A motor's rotor has to be balanced by taking metal away, and neither its laminated core nor its magnets may be drilled. Give us a part for each end of the core that can be.

It sits on the 34 h6 shaft, right against the core and 0.1 mm from the magnets' ends, and must not short their field. At the front it fills the 4 mm between the core and a shoulder on the shaft. The finished rotor is 76.8 across and passes a 78 bore on assembly, so stay inside 76. It must never shift on the shaft, at up to 4,500 rpm and 150 °C. Two to a motor, 3,000 a year.

The ring all but touches the magnets, so it must be non-magnetic. It should also be heavy and easy to drill, so it is brass, turned from hollow bar.

It is 74 mm across, inside the rotor's own outline, with the most metal far out. A 5 mm hole drilled 3 deep at radius 32, measured to the drill's tip, takes out 0.33 g, or 10.7 g mm. It must go no deeper: the drill's point is 1.5 mm long, and with 3 mm at full diameter it would come through into the core. It is 4 mm thick, which fills the gap at the front.

Brass grows faster than steel, which would strain a glue line, so the ring is shrunk on. The bore is 33.92 H6, at least 0.048 mm tight. The metals part by 34 × 9e-6 = 0.0003 mm per degree, so it grips for another 157 K, to about 177 °C. Heated to 200 °C the bore opens by about 0.12 mm, enough to drop over the shaft. Both edges are chamfered 0.5 mm, so it goes on either way round.

The part in FreeCAD (millimetres):

```python
"""Balancing ring."""

import FreeCAD as App
import Part
from FreeCAD import Vector

LEAD_IN = 0.5
ROTOR_BORE = 34
BALANCE_D, BALANCE_T = 74, 4
BALANCE_GRIP = 0.08  # the rings are shrunk on at 200 C, before the magnets are fitted
BALANCE_BORE = ROTOR_BORE - BALANCE_GRIP


def section(*corners):
    """Half a section through the axis, from (radius, z) corners."""
    points = [Vector(r, 0, z) for r, z in corners]
    return Part.Face(Part.makePolygon(points + points[:1]))


def tube_section(bore, d, z0, z1, edge):
    """The section of a plain ring, its edges broken by edge."""
    a, b = bore / 2, d / 2
    return section((a + edge, z0), (b - edge, z0), (b, z0 + edge), (b, z1 - edge), (b - edge, z1), (a + edge, z1), (a, z1 - edge), (a, z0 + edge))


ring = tube_section(BALANCE_BORE, BALANCE_D, 0, BALANCE_T, LEAD_IN).revolve(Vector(0, 0, 0), Vector(0, 0, 1), 360)

result = ring
Part.show(result)
```
